Crews knock tools and hands against the fold joints of a spraying drone. Each joint needs a soft, easily seen pad on top.
- It sits on the upper face of a painted aluminium arm root. The face is 45 mm long and 60 wide, and its far edge is rounded. From the arm's centre line it falls by 0.6 degrees to each side.
- Pad centre: 22.5 mm from the joint's stop face, on the arm's centre line.
- A hinge screw's head begins 38 mm to one side of that line and must stay free for a key.
- No holes may be made in the root.
- It sees sun, rain, hosing and crop chemicals.
- 80,000 a year.

This is a bumper, so it should yield and spring back. TPU does that, resists abrasion and moulds in a bright colour. It must be a polyether grade with a UV stabiliser, since polyester grades break down in the wet.

With no holes allowed, the pad is glued. That asks for a plain flat underside. I make it 26 x 22 mm, which leaves about 9 mm of the root's face free at each end and keeps well away from the hinge screw. Under the pad's long edges the face has fallen by 11 x tan 0.6° = 0.12 mm, and the glue must fill that gap.

It is 4 mm thick. The corners are rounded to 6 mm in plan, since a sharp corner is where peeling starts, and the upper edge has a 2 mm radius so that straps and sleeves slide over it. The sides lean in by 3 degrees, which lets the soft part leave a simple two-part injection mould.

CAD program (build123d, mm):

```python
"""Root pad. Origin in the middle of its glued underside, 22.5 from the joint's stop face; x runs along the arm, z up."""

from functools import cache
from math import atan2, copysign, radians, tan
from build123d import *

DRAFT = 1
ROOT_PAD = (26, 22, 4)
Z = Vector(0, 0, 1)


def corners_of(length, width, x=0, y=0):
    return [(x + a * length / 2, y + b * width / 2) for a, b in ((-1, -1), (1, -1), (1, 1), (-1, 1))]


def oblong(length, width, r=0, x=0, y=0):
    return [(*corner, r) for corner in corners_of(length, width, x, y)]


def corner_turns(corners):
    """For each corner: the ways in and out, and the angle turned, positive where it is convex; then the outline's hand."""
    spots = [Vector(c[0], c[1]) for c in corners]
    hand = copysign(1, sum(a.cross(b).Z for a, b in zip(spots, spots[1:] + spots[:1])))
    ways = [(b - a).normalized() for a, b in zip(spots[-1:] + spots, spots + spots[:1])]
    return [(a, b, hand * atan2(a.cross(b).Z, a.dot(b)), hand) for a, b in zip(ways, ways[1:])]


def moved_in(corners, inset):
    moved = []
    for corner, (a, b, turn, hand) in zip(corners, corner_turns(corners)):
        tip = Vector(corner[0], corner[1]) + Z.cross(a + b) * (hand * inset / (1 + a.dot(b)))
        moved.append((tip.X, tip.Y, max(corner[2] - inset * copysign(1, turn), 0.3) if any(corner[2:]) else 0))
    return moved


def outline(corners, z=0, inset=0):
    """A closed wire through corners (x, y) or (x, y, radius), moved inward by inset."""
    arcs, edges = [], []
    for (x, y, r), (a, b, turn, _) in zip(moved_in(corners, inset), corner_turns(corners)):
        tip, reach = Vector(x, y, z), r * tan(abs(turn) / 2)
        arcs.append((tip - a * reach, a, tip + b * reach))
    for (start, tangent, end), after in zip(arcs, arcs[1:] + arcs[:1]):
        if start != end:
            edges.append(Edge.make_tangent_arc(start, tangent, end))
        edges.append(Edge.make_line(end, after[0]))
    return Wire(edges)


def drafted(corners, z0, z1, inset=0, draft=DRAFT):
    """A prism that narrows from z0 toward z1."""
    return Solid.make_loft([outline(corners, z0, inset), outline(corners, z1, inset + abs(z1 - z0) * tan(radians(draft)))], True)


@cache
def make_root_pad():
    with BuildPart() as pad:
        add(drafted(oblong(*ROOT_PAD[:2], 6), 0, ROOT_PAD[2], draft=3))
        fillet(pad.edges().group_by(Axis.Z)[-1], 2)
    return pad.part


result = make_root_pad()
```
